This part closes the front of a milling head's housing and carries a viewing lens, a speed meter and a lamp switch. Positions are (x, z) in mm from the spindle's axis and the housing's underside.

- Housing front: x -128 to 50, z 0 to 111; open from x -121 to 43, z 10 to 101. M3 threads at (-119, 5), (-32, 5), (3, 5), (-119, 106), (41, 106).
- Lens ring at (-69, 66): 66 mm outside, 50 mm clear bore, M3 threads in its back at (±20.5, ±20.5) on one diagonal, lower left and upper right.
- Meter behind, at x -14: window boss 26 × 12 mm with 2 mm corner radii, centred on z 87, standing 3.5 mm forward; M3 threads at z 48 and 97.5.
- Switch at (-14, 21): M6 neck 7 mm long, with a 2 mm nut.
- Light finger loads; oil mist.
- Ten a year, taken off for service.

Everything here mounts on one flat face, so a flat plate does it: 178 × 111 mm, level with the housing's edges, laser cut from 3 mm aluminium sheet, tumbled and painted. All openings come in the same cut.

The meter sets the thickness. Its boss stands 3.5 mm forward, so it shows 0.5 mm proud of a 3 mm plate. The switch's 7 mm neck still has room for its 2 mm nut.

The lens opening is 50 mm, equal to the ring's bore, so the plate hides none of the view. The ring's screws come from behind and stay out of sight, with 2.3 mm of metal between their holes and the opening.

The meter window is 26.4 × 12.4 mm, 0.2 mm clear all round. Screw holes are 3.4 mm for M3. The plate's corners have a 1 mm radius, the window's 2 mm like the boss's.

The model, in CadQuery:

```python
"""Head plate, drawn lying on its back: y here is the height z of the brief, and z runs from the housing's front face forward."""

import cadquery as cq

CLEAR = {3: 3.4, 4: 4.5, 5: 5.5, 6: 6.6, 8: 9, 10: 11}
HOUSING_X = (-128, 50)
HOUSING_H = 111
PLATE_T = 3
PLATE_SCREWS = [(-119, 5), (-32, 5), (3, 5), (-119, 106), (41, 106)]
SCREEN_AT = (-69, 66)
OPTICS_BORE = 50
BEZEL_SCREWS = [(-20.5, -20.5), (20.5, 20.5)]
METER_X, METER_Z, METER_SCREWS, TOGGLE_Z = -14, 87, (48, 97.5), 21

screws = (
    PLATE_SCREWS
    + [(SCREEN_AT[0] + x, SCREEN_AT[1] + y) for x, y in BEZEL_SCREWS]
    + [(METER_X, z) for z in METER_SCREWS]
)

meter_window = (
    cq.Workplane("XY", origin=(METER_X, METER_Z, 0))
    .rect(2 * 13.2, 2 * 6.2)
    .extrude(PLATE_T)
    .edges("|Z")
    .fillet(2)
)

plate = (
    cq.Workplane("XY", origin=(HOUSING_X[0], 0, 0))
    .box(HOUSING_X[1] - HOUSING_X[0], HOUSING_H, PLATE_T, centered=False)
    .edges("|Z")
    .fillet(1)
    .faces(">Z")
    .workplane(origin=(0, 0, 0))
    .pushPoints([SCREEN_AT])
    .hole(OPTICS_BORE)
    .faces(">Z")
    .workplane(origin=(0, 0, 0))
    .pushPoints(screws)
    .hole(CLEAR[3])
    .cut(meter_window)
    .faces(">Z")
    .workplane(origin=(0, 0, 0))
    .pushPoints([(METER_X, TOGGLE_Z)])
    .hole(6.2)
)

result = plate
```
